The hand of a badminton robot turns on a swing actuator and carries the racket's drive and front bearing. Design the plate between them. Sizes in mm; x along the racket from the swing axis, heights below the racket's axis.

- Swing output: 36 diameter, end face at 38, six M3 threads on a 26 circle.
- A fixed stop ring round it: 45 bore, 70 outside, top at 38. Its six M4 button heads, on a 58 circle, stand 2.2 above that.
- Two uprights, 8 thick, centred at x = ±57, feet at 29. Each has two M4 threads at y = ±11 and two 3 mm dowels at y = ±4.5. The racket's two seats must line up within 0.1.
- Stops at ±115°: urethane buffers, 15 diameter, centred at radius 44 and height 45.5. They meet faces 5 to each side of the hand's centre line at 3.4 kN.
- Swing torque 18 N m peak at 24 rad/s, so keep it light.
- 40 a year.

Between output and uprights there are 9 mm to fill, but a plate that thick would be heavy and would rub on the stop ring. So the plate is 6 mm, 124 x 46 mm, and a 42 mm boss of 4 mm under it reaches into the ring. The plate then runs 3 mm above the ring and 0.8 mm above its screw heads. A 1 mm recess in the boss centres it on the output.

The stop lug is milled in one piece with the plate, 14 x 10 mm and 18 mm deep. The buffer hits it 10.5 mm below the root: 3,400 x 10.5 = 35,700 N mm on 14 x 10²/6 = 233 mm³, or 153 MPa. In 7075-T6 that leaves ample reserve.

Screws alone would let the uprights shift, so each has two reamed 3 mm dowel holes. The M4 holes leave each upright 0.25 mm of play either way, so both are first lined up on a bar through the racket's two seats and screwed tight. The dowel holes are then reamed through the plate into the uprights, which keeps the seats in line, and the three parts stay together as a set.

At peak torque each M3 takes 18/(0.013 x 6) = 230 N by friction. A 20 x 28 mm window lightens one end.

CAD program (build123d, mm):

```python
"""Hand plate."""

import math
from build123d import *

WRIST_L = 160  # from the wrist's tilt axis to the racket's axis
CLEAR = {2.5: 2.9, 3: 3.4, 4: 4.5, 5: 5.5, 6: 6.6, 8: 9}
SWING_BUFFER_R, SWING_LUG = 44, (14, 10, 18)  # a lug under the hand plate meets the swing's buffers
SHELF_Z = 46
SHELF_T = 8
J4_H = 64
J4_OUT = (36, 4, 26)
HAND_BOSS = (42, 4)  # lifts the hand plate over the swing stop
HAND_Z, HAND_T, HAND_W, HAND_END, HAND_SCREWS = SHELF_Z + SHELF_T + J4_H + 3 + HAND_BOSS[1] - WRIST_L, 6, 46, 61, (-11, 11)
POST_T, HAND_DOWELS, HAND_DOWEL = 8, (-4.5, 4.5), (3, 14)  # thickness of the uprights; their dowels' places across the plate, and diameter and length
UP, DOWN = (Align.CENTER, Align.CENTER, Align.MIN), (Align.CENTER, Align.CENTER, Align.MAX)
CUT = Mode.SUBTRACT


def polar(r, degrees):
    return r * math.cos(math.radians(degrees)), r * math.sin(math.radians(degrees))


def bolt_circle(pcd, count, z=0, first=None, down=False):
    """Places on a bolt circle, half a pitch off the x axis; their z points out of the face."""
    first = 180 / count if first is None else first
    return [Pos(*polar(pcd / 2, first + 360 * k / count), z) * Rot(180 * down, 0, 0) for k in range(count)]


def drill(places, d, depth):
    with Locations(*places):
        Cylinder(d / 2, depth, align=DOWN, mode=CUT)


HAND_POSTS = (-HAND_END + POST_T / 2, HAND_END - POST_T / 2)

top, foot = HAND_Z + HAND_T, HAND_Z - HAND_BOSS[1]
with BuildPart() as plate:
    with BuildSketch(Plane.XY.offset(HAND_Z)):
        RectangleRounded(2 * HAND_END + 2, HAND_W, 5)
        with Locations((-36, 0)):
            RectangleRounded(20, 28, 6, mode=CUT)
    extrude(amount=HAND_T)
    with Locations((SWING_BUFFER_R, 0, HAND_Z)):
        Box(*SWING_LUG, align=DOWN)
    with Locations((0, 0, foot)):
        Cylinder(HAND_BOSS[0] / 2, HAND_BOSS[1], align=UP)
    drill([Pos(0, 0, foot) * Rot(180, 0, 0)], J4_OUT[0] + 0.05, 1)
    drill(bolt_circle(J4_OUT[2], 6, top), CLEAR[3], top - foot)
    drill([Pos(x, y, top) for x in HAND_POSTS for y in HAND_DOWELS], HAND_DOWEL[0], HAND_T)  # reamed
    drill([Pos(x, y, top) for x in HAND_POSTS for y in HAND_SCREWS], CLEAR[4], HAND_T)

result = plate.part
```
